- Closes the airtight case of a satellite's momentum wheel, four a year.
- The case is pumped out on the ground, so the lid bears the full outside air pressure, 0.1 MPa.
- Datum: sealing face of the round base plate, 292 mm across; heights are above it.
- Flywheel: 240 mm across, from 14 to 58 mm high, at 6,000 rpm. It must never touch.
- Spindle end: 17 mm across, 68 mm high.
- An O-ring lies in the base on a radius of 131.5 mm, in a groove 2.7 mm wide; it needs a flat face over it.
- Eight M4 tapped holes on a radius of 140 mm, the first at 22.5°.
- Launch at 6 g, then years in vacuum.

Air pressure shapes this lid. A flat 1.5 mm disc of 123 mm radius, held at its edge, would see 0.75 × 0.1 × (123 / 1.5)² = 504 MPa, far past the yield of 5052-H32. The crown is therefore a shallow cone that rises 22 mm from the wall to a 60 mm flat. There the air mostly presses the sheet along itself, at about 36 MPa.

A round shell at four a year suits spinning over a mandrel, with 5 mm corners on the inside line.

The wall's inside radius is 123 mm, 3 mm clear of the flywheel. The inside is 96 mm deep at the centre and 74 mm at the wall, against a flywheel 58 mm high.

The flange runs out to 146 mm. It is flat from 128 mm, so it covers the whole O-ring groove. Eight 4.5 mm holes lie outside the seal, where they can't leak.

The model, in CadQuery:

```python
"""Wheel lid, drawn upside down: z = 0 is the inside of its crown, and the flange's sealing face lies at z = 96."""

import math
import cadquery as cq

CLEAR = {3: 3.4, 4: 4.5, 5: 5.5, 6: 6.6}  # ISO 273 medium

WHEEL_R = 146
LID_BOLT_R = 140
LID_BOLTS = 8
LID_T, LID_DEPTH, LID_CROWN = 1.5, 96, 22  # the crown bears the air while the case is pumped out
CROWN_R, WALL_R = 30, 123
CORNER = 5

slope = math.atan2(LID_CROWN, WALL_R - CROWN_R)

inside = [(0, 0), (CROWN_R, 0), (WALL_R, LID_CROWN), (WALL_R, LID_DEPTH), (WHEEL_R, LID_DEPTH)]
outside = [
    (0, -LID_T),
    (CROWN_R + LID_T * math.tan(slope / 2), -LID_T),
    (WALL_R + LID_T, LID_CROWN - LID_T * math.tan(math.pi / 4 - slope / 2)),
    (WALL_R + LID_T, LID_DEPTH - LID_T),
    (WHEEL_R, LID_DEPTH - LID_T),
]

# The bends keep the sheet's thickness
bends = [(point, CORNER) for point in inside[1:4]]
bends += zip(outside[1:4], (CORNER + LID_T, CORNER + LID_T, CORNER - LID_T))

profile = cq.Sketch().polygon(outside + inside[::-1] + outside[:1])
for (r, z), radius in bends:
    profile.reset().vertices(cq.selectors.NearestToPointSelector((r, z, 0))).fillet(radius)
profile.reset()

lid = cq.Workplane("XZ").placeSketch(profile).revolve(360, (0, 0, 0), (0, 1, 0))

bolt_holes = (
    cq.Workplane("XY", origin=(0, 0, LID_DEPTH))
    .polarArray(LID_BOLT_R, 22.5, 360, LID_BOLTS)
    .circle(CLEAR[4] / 2)
    .extrude(2 * LID_T, both=True)
)

result = lid.cut(bolt_holes)
```
